A fuel tap's M10 x 1 inlet stem screws into a tank boss and must be locked at whatever angle leaves the tap upright. This nut runs on the stem, is tightened to 4 N m with a 14 mm open spanner, and presses a soft sealing washer, 15 mm outside, 8.6 mm bore and 2 mm thick, against the boss's flat face, 22 mm across. It works outdoors at -20 to 60 °C, with petrol on it at times, and 200,000 are needed a year.

The nut has to push and also contain the washer, which would otherwise squeeze out sideways. Its flange, 20.4 mm across to stay on the 22 mm face, has a dish 15.8 mm wide and 1.6 mm deep. The dish holds about 205 mm³ round the thread, less than the washer's 237 mm³, so the nut bears on the washer and drives it into the thread.

Low-carbon steel, zinc plated, stands the spanner and the weather. At this volume it is cold headed, then pierced and tapped. The shape suits that: no undercuts, and rounded flange edges. The 14 mm hexagon is 5.7 mm high, and the thread runs 7.4 mm to the floor of the dish.

The model, in FreeCAD:

```python
"""Locknut."""

import math

import FreeCAD as App
import Part
from FreeCAD import Vector

INLET_THREAD = 10
NUT_AF = 14
NUT_L = 9
NUT_FLANGE_D, NUT_FLANGE_T = 20.4, 2.6
DISH_D = 15.8
DISH_H, NUT_CONE_D, NUT_CONE, NUT_SINK = 1.6, 16.4, 0.7, 10.6


def rod(*corners):
    """A solid of revolution about Z, closed to the axis at both ends. Corners are (diameter, height)."""
    points = [(0, corners[0][1]), *[(d / 2, h) for d, h in corners], (0, corners[-1][1])]
    outline = Part.makePolygon([Vector(x, 0, z) for x, z in points + points[:1]])
    return Part.Face(outline).revolve(Vector(0, 0, 0), Vector(0, 0, 1), 360)


def rim(shape, diameter, height):
    """The circular edges of a shape with this diameter at this height."""
    return [
        edge
        for edge in shape.Edges
        if isinstance(edge.Curve, Part.Circle)
        and abs(edge.Curve.Radius - diameter / 2) < 1e-5
        and abs(edge.Curve.Center.z - height) < 1e-5
    ]


back = NUT_L - NUT_FLANGE_T

flange = rod(
    (NUT_CONE_D, back - NUT_CONE),
    (NUT_FLANGE_D, back),
    (NUT_FLANGE_D, NUT_L),
    (DISH_D, NUT_L),
    (DISH_D, NUT_L - DISH_H),
)
flange = flange.makeFillet(0.4, rim(flange, NUT_FLANGE_D, back))
flange = flange.makeFillet(1, rim(flange, NUT_FLANGE_D, NUT_L))
flange = flange.makeFillet(0.5, rim(flange, DISH_D, NUT_L))

corner_r = NUT_AF / math.cos(math.pi / 6) / 2
corners = [
    Vector(corner_r * math.cos(i * math.pi / 3), corner_r * math.sin(i * math.pi / 3), 0)
    for i in range(6)
]
hexagon = Part.Face(Part.makePolygon(corners + corners[:1]))

nut = (
    hexagon.extrude(Vector(0, 0, back))
    .common(rod((NUT_AF - 0.4, 0), (NUT_AF + 3, 1), (NUT_AF + 3, back)))
    .fuse(flange)
    .cut(rod((NUT_SINK, 0), (INLET_THREAD, (NUT_SINK - INLET_THREAD) / 2), (INLET_THREAD, NUT_L)))
    .removeSplitter()
)

result = nut
Part.show(result)
```
